A thigh cuff on the left leg is made of two stiff plastic shells, each 4 mm thick. They buckle together in front. Behind the thigh they need a connection that lets the cuff open for putting on.

Datum: the middle of the connection's height, 236 mm below the hip joint.

- There the shells form an oval, 170 mm deep and 146 mm wide outside.
- Each shell has two 6 mm sleeve nuts, 21 mm above and below the datum. At the smallest setting the two pairs are 63 mm apart, measured round the outside.
- The cuff must let out by at least 40 mm for thicker thighs.
- It opens and closes at every fitting, and carries up to 310 N round the thigh in a fault.
- It must not rub the other leg: keep it low and free of sharp corners.

Make 5 a year.

A pinned hinge would stand out from the cuff, so the connection is a sheet that bends. Polypropylene stands repeated bending well. At 2 mm, half the shells' thickness, it has an eighth of their bending stiffness per width, so the link flexes and the shells keep their shape.

It is laser-cut and then bent hot to the oval, so it lies flat on both shells at rest. It is 90 mm high and about 145 mm long round the thigh.

Letting out is done with holes. Beyond the pair for the inner shell there are two spare pairs, in steps of about 25 mm, which give about 50 mm in all. The sheet is long enough to carry them at every setting.

Across a pair of 6.2 mm holes the section is (90 − 12.4) × 2 = 155 mm², so 310 N makes 2 MPa. Corners are rounded to 14 mm.

The part in CadQuery (millimetres):

```python
"""Cuff link left.

The origin lies on the hip joint's axis, 236 mm above the datum and 85 mm outward of the oval's middle.
y points up and z outward, away from the other leg. x points forward until the last step mirrors the part, and backward in the result.
"""

import math
import cadquery as cq

WALL = 4  # plastic shells
CUFF_R = 80
CUFF_TURN = math.tau * CUFF_R
CUFF_ROWS = [(-60, 16, -93, 104), (-430, -17, -76, 56)]  # y, centre x, centre z, half depth of the inside
CUFF_OVAL = 0.85  # width over depth
LINK_S, LINK_Y, LINK_W, LINK_H, LINK_T, LINK_CORNER = -130, -236, 98, 90, 2, 14  # the flexible hinge behind the thigh
LINK_SCREWS = [(LINK_S + side * 34, LINK_Y + up * 21) for side in (1, -1) for up in (-1, 1)]
LINK_PITCH, LINK_STEPS = 25, 2  # spare holes let the inner shell out for a thicker thigh
NUT_HOLE = 6.2


def on_cuff(s, y, off=0):
    """The plane that touches the cuff's elliptic cone at (s, y), off outside it."""
    sin, cos = math.sin(s / CUFF_R), math.cos(s / CUFF_R)
    top, foot = (cq.Vector(x + half * sin, level, z + CUFF_OVAL * half * cos) for level, x, z, half in CUFF_ROWS)
    along = cq.Vector(cos, 0, -CUFF_OVAL * sin)
    normal = along.cross(top - foot).normalized()
    origin = top + (foot - top) * ((y - top.y) / (foot.y - top.y))
    return cq.Plane(origin + normal * off, along, normal)


def cuff_core(off):
    """What the cuff's surface encloses, moved outward by off."""
    turn = [CUFF_TURN * (0.75 + k / 48) for k in range(48)]
    levels = (CUFF_ROWS[0][0] - off, CUFF_ROWS[1][0] + off)  # an inner core stands out of an outer one
    rims = []
    for y in levels:
        points = [on_cuff(s, y - off * on_cuff(s, y).zDir.y, off).origin for s in turn]
        rim = cq.Edge.makeSpline(points, periodic=True, parameters=list(range(49)))
        rims.append(cq.Wire.assembleEdges([rim]))
    return cq.Solid.makeLoft(rims, True)


def wrap_sheet(outline, middle, surface, core, off, thickness):
    """A sheet of that outline laid round a form; its edges stay square to it."""
    walls = []
    for edge in outline.Edges():
        steps = max(4, round(edge.Length() / 4))
        spots = [edge.positionAt(k / steps) for k in range(steps + 1)]
        rails = [
            cq.Edge.makeSpline([surface(p.x, p.y, level).origin for p in spots], parameters=list(range(steps + 1)))
            for level in (off - 1, off + thickness + 1)
        ]
        walls.append(cq.Face.makeRuledSurface(*rails))
    pieces = core(off + thickness).cut(core(off)).split(cq.Shell.makeShell(walls))
    inside = surface(*middle, off + thickness / 2).origin
    return next(piece for piece in pieces.Solids() if piece.isInside(inside))


LINK_HOLES = [*LINK_SCREWS, *[(s - k * LINK_PITCH, y) for k in range(1, LINK_STEPS + 1) for s, y in LINK_SCREWS[2:]]]


def cuff_sheet(outline, middle, off, thickness, holes=()):
    sheet = cq.Workplane(obj=wrap_sheet(outline, middle, on_cuff, cuff_core, off, thickness)).clean()
    for at in holes:
        tool = cq.Workplane(on_cuff(*at, off - 1.5 * WALL)).circle(NUT_HOLE / 2).extrude(4 * WALL)
        sheet = sheet.cut(tool)
    return sheet


def make_cuff_link_right():
    width = LINK_W + LINK_STEPS * LINK_PITCH
    middle = (LINK_S + LINK_W / 2 - width / 2, LINK_Y)
    outline = (
        cq.Workplane("XY", origin=(*middle, 0))
        .rect(width - 2 * LINK_CORNER, LINK_H - 2 * LINK_CORNER)
        .offset2D(LINK_CORNER)
    )
    return cuff_sheet(outline.val(), middle, WALL, LINK_T, LINK_HOLES)


result = make_cuff_link_right().mirror("YZ")
```
